Toothed wheel for a pool robot's track; it also carries a swinging brush arm. Heights along the axle start at the bearing's outer thrust face, outward positive, in mm.

- Track: T10 toothed belt, 101 teeth, 32 wide, from -13 to 19, round two equal wheels 275 apart. Its back stands 77 from the axis and runs on the floor.
- Axle: 15 with two flats 12 apart. At 42 it ends with a screw and washer, or runs on into a pulley.
- Brush arm: 36 bore, from 24 to 42, swings 35°.
- Bearing housing and the ribs round it: inside the wheel, out to -5 plus screw heads, 100 across. Its three screws, on a 52 circle centred 1 off the axle, must be reached with the wheel on.
- A separate guide ring closes the inner side, with six 2.9 screws on a 120 circle.
- Torque: 6 N m, 12 at peak.
- Runs in chlorinated water with grit.
- 10,000 a year.

The belt fixes the tooth count: (1,010 - 2 x 275) / 10 = 46. Acetal suits the wet, sliding contact with belt and arm and stays true in water, and moulding gives the teeth for nothing. Pool chlorine slowly attacks its surface, so the grade must be a copolymer, and a wheel that turns chalky or cracks must be changed.

The wheel is dished. Its web lies at 19.5 mm, outside the belt, so the bearing housing fits within the 134 mm rim. Six ribs stiffen the web and stop at 5 mm, clear of the housing's screws. Three 9 mm holes let a driver through.

Only the outer flange is moulded on. Its radius is 75.3 mm, 1.7 below the belt's back, so it stays off the tiles. The inner flange is the separate ring, which lets the mould open and the belt go on.

The hub continues outward as the arm's 36 mm pivot. That gives the axle's flats 42 mm of length. The keyway is parallel, 15.1 mm across and 12.1 mm between its flats from end to end, so they bear on all of it, and their edges press with about 21 MPa at 12 N m, well within acetal's strength. With 0.6° of draft from its middle toward both ends, each side would stand 0.2 mm further off there. If a third of the length then bore, the edges would press with 12,000 / (2 x 4.5² / 3 x 14) = 63 MPa, about acetal's yield strength, and the keyway would work loose. Each half of its core is only about 21 mm long, and acetal lets go of that without draft if the core is polished.

CAD program (build123d, mm):

```python
"""Track wheel. A dished, toothed wheel; its hub is the pivot of a brush arm. Three holes lead a driver to the housing's screws."""

import math
from build123d import *

DRAFT = 1
FINE = 0.6
ROOT_R = 0.8
SMALL_BOSS = 6
SMALL_PILOT = 2.3
TRACK_X = 277
TRACK_W = 32
TRACK_PITCH = 10
WHEEL_TEETH = 46
TOOTH = 2.5
TRACK_CORD = 0.92
WHEEL_R = WHEEL_TEETH * TRACK_PITCH / (2 * math.pi) - TRACK_CORD
FLANGE_R, FLANGE_T, RIM_BORE, RING_PCD = WHEEL_R + 3, 2.5, 134, 120
JOURNAL = 15
FLATS = 12
HOUSING_X = 248
HOUSING_L = 42
HOUSING_PCD = 52
HUB_X, PULLEY_X, PIVOT_D = HOUSING_X + HOUSING_L, 332, 36
UP, DOWN = (0, 0, 1), (0, 0, -1)
CUT = Mode.SUBTRACT


def tan(degrees):
    return math.tan(math.radians(degrees))


def polar(r, degrees):
    return r * math.cos(math.radians(degrees)), r * math.sin(math.radians(degrees))


def rounded(corners):
    """A polygon of (x, y) or (x, y, radius)."""
    points = [Vector(*c[:2]) for c in corners]
    turn = math.copysign(1, sum(a.cross(b).Z for a, b in zip(points, points[1:] + points[:1])))

    def wire(z=0, inset=0):
        runs = []
        for k, corner in enumerate(corners):
            a, b = (points[k] - points[k - 1]).normalized(), (points[(k + 1) % len(points)] - points[k]).normalized()
            tip = points[k] + Vector(0, 0, turn).cross(a + b) * (inset / (1 + a.dot(b))) + Vector(0, 0, z)
            if len(corner) == 2:
                runs.append([tip])
                continue
            bend = math.atan2(a.cross(b).Z * turn, a.dot(b))
            r = max(corner[2] - inset * math.copysign(1, bend), 0.4)
            reach = r * math.tan(abs(bend) / 2)
            runs.append([tip - a * reach, tip + (b - a).normalized() * (r / math.cos(bend / 2) - r), tip + b * reach])
        edges = []
        for run, following in zip(runs, runs[1:] + runs[:1]):
            edges += [Edge.make_three_point_arc(*run)] if len(run) == 3 else []
            edges += [Edge.make_line(run[-1], following[0])] if (run[-1] - following[0]).length > 1e-6 else []
        return Wire(edges)
    return wire


def oblong(w, h, r=0, at=(0, 0)):
    return rounded([(at[0] + sx * w / 2, at[1] + sy * h / 2, *([r] if r else [])) for sx, sy in ((-1, -1), (1, -1), (1, 1), (-1, 1))])


def ruled(wires):
    """A straight loft through level wires, whose sides are true planes and cones wherever they can be."""
    def side(a, b):
        p, q, r, s = a @ 0, a @ 1, b @ 1, b @ 0
        if a.geom_type == GeomType.LINE and (q - p).normalized().cross((r - s).normalized()).length < 1e-9:
            return Face(Wire.make_polygon([p, q, r, s]))
        if a.geom_type == GeomType.CIRCLE and (a.arc_center - b.arc_center).cross(Vector(UP)).length < 1e-7 and (a % 0 - b % 0).length < 1e-7:
            return Face.revolve(Edge.make_line(p, s), math.degrees(a.length / a.radius), Axis(a.arc_center, (p - a.arc_center).cross(a % 0)))
        return Face.make_surface_from_curves(a, b)
    rims = [wire.edges() for wire in wires]
    sides = [side(a, b) for low, high in zip(rims, rims[1:]) for a, b in zip(low, high)]
    return Solid(Shell([Face(wires[0]), Face(wires[-1]), *sides]))


def stack(outline, levels, inset=0):
    """A ruled body through the outline at each (z, inset)."""
    return ruled([outline(z, inset + more) for z, more in levels])


def drafted(outline, z0, z1, inset=0, draft=DRAFT):
    """A prism that narrows from z0 toward z1."""
    return stack(outline, [(z0, 0), (z1, abs(z1 - z0) * tan(draft))], inset)


def rod(at, way, d, length):
    return Solid.make_cylinder(d / 2, length, Plane(at, z_dir=way))


def peg(at, way, d, length, draft=FINE):
    """A boss or core pin, d across at its tip `at`, widening along `way`."""
    return Solid.make_cone(d / 2, d / 2 + length * tan(draft), length, Plane(at, z_dir=way))


def pilot(mouth, way, d, depth):
    """The core pin of a screw's hole, d across at half its depth."""
    return peg(Vector(mouth) + Vector(way) * depth, Vector(way) * -1, d - depth * tan(FINE), depth)


def turned(profile, angle=360):
    """A body of revolution about z from (r, z) corners."""
    return Solid.revolve(Face(Wire.make_polygon([(r, 0, z) for r, z in profile])), angle, Axis.Z)


def collar(inner, outer, z0, z1, draft=FINE):
    """A moulded ring that thins from z0 toward z1."""
    less = abs(z1 - z0) * tan(draft)
    return turned([(inner / 2, z0), (outer / 2, z0), (outer / 2 - less, z1), (inner / 2 + less, z1)])


def around(solid, count, start=0):
    return [solid.rotate(Axis.Z, start + 360 * k / count) for k in range(count)]


def circle_of(d, count, start=0):
    return [polar(d / 2, start + 360 * k / count) for k in range(count)]


def sharp_edges(part, level=None, inside=True):
    """The edges where two faces meet in an inside corner, or in an outside one; with a level, those that lie at that height."""
    sides, found = {}, ShapeList()
    for face in part.faces():
        for edge in face.edges():
            if level is None or all(abs((edge @ u).Z - level) < 0.01 for u in (0, 0.5, 1)):
                sides.setdefault(edge, []).append((edge, face))
    for (edge, a), (_, b) in (pair for pair in sides.values() if len(pair) == 2):
        if a.normal_at(edge @ 0.5).cross(edge % 0.5).dot(b.normal_at(edge @ 0.5)) * (1 if inside else -1) > 0.7:
            found.append(edge)
    return found


def keyway(z0, z1, play=0.1, draft=FINE):
    """The axle's section: round with two flats. By its draft it widens toward z1."""
    grow = abs(z1 - z0) * tan(draft)
    half, r = FLATS / 2 + play / 2, (JOURNAL + play) / 2

    def wire(z, more):
        x, y = math.sqrt((r + more) ** 2 - (half + more) ** 2), half + more
        return Wire([Edge.make_three_point_arc((x, -y, z), (r + more, 0, z), (x, y, z)), Edge.make_line((x, y, z), (-x, y, z)),
                     Edge.make_three_point_arc((-x, y, z), (-r - more, 0, z), (-x, -y, z)), Edge.make_line((-x, -y, z), (x, -y, z))])
    return ruled([wire(z0, 0), wire(z1, grow)])


def toothed():
    """The track wheel's rim, with a T10 groove at each pitch."""
    steps = [(WHEEL_R, -2.6), (WHEEL_R - TOOTH - 0.2, -1.7), (WHEEL_R - TOOTH - 0.2, 1.7), (WHEEL_R, 2.6)]
    return rounded([polar(radius, k * 360 / WHEEL_TEETH + turn) for k in range(WHEEL_TEETH) for radius, turn in steps])


WEB_Z, RIM_Z = TRACK_X + TRACK_W + 0.5 - HUB_X, TRACK_X - 0.5 - HUB_X
RING_SCREWS_AT = circle_of(RING_PCD, 6)

top = PULLEY_X - HUB_X
with BuildPart() as wheel:
    add(drafted(toothed(), WEB_Z, RIM_Z, draft=FINE))
    add(peg((0, 0, WEB_Z), DOWN, RIM_BORE, WEB_Z - RIM_Z), mode=CUT)
    add(turned([(0, 0), (10.5, 0), (10.8, WEB_Z), (FLANGE_R, WEB_Z), (FLANGE_R, WEB_Z + FLANGE_T), (21, WEB_Z + FLANGE_T), (21, WEB_Z + 4.2),
                (PIVOT_D / 2, WEB_Z + 4.2), (PIVOT_D / 2 - 0.2, top - 0.6), (PIVOT_D / 2 - 0.8, top), (0, top)]))
    add(around(drafted(oblong(59.5, 2.2, at=(38.8, 0)), WEB_Z, 5, draft=FINE), len(RING_SCREWS_AT)))
    add([peg((x, y, RIM_Z), UP, SMALL_BOSS, WEB_Z - RIM_Z) for x, y in RING_SCREWS_AT])
    fillet([edge for edge in sharp_edges(wheel.part, WEB_Z) if math.hypot((edge @ 0.5).X, (edge @ 0.5).Y) < RIM_BORE / 2 + 0.5], ROOT_R)
    add([pilot((x, y, RIM_Z), UP, SMALL_PILOT, 14) for x, y in RING_SCREWS_AT] + [peg((x, y, RIM_Z + 15.5), UP, 3, 22) for x, y in RING_SCREWS_AT], mode=CUT)
    add([rod((x, y, WEB_Z), UP, 9, FLANGE_T) for x, y in circle_of(HOUSING_PCD + 2, 3, 30)] + [collar(20.8, 30, top, WEB_Z + 3)], mode=CUT)
    add(keyway(0, top, draft=0), mode=CUT)  # parallel, so that the axle's flats bear on all its length

result = wheel.part
```
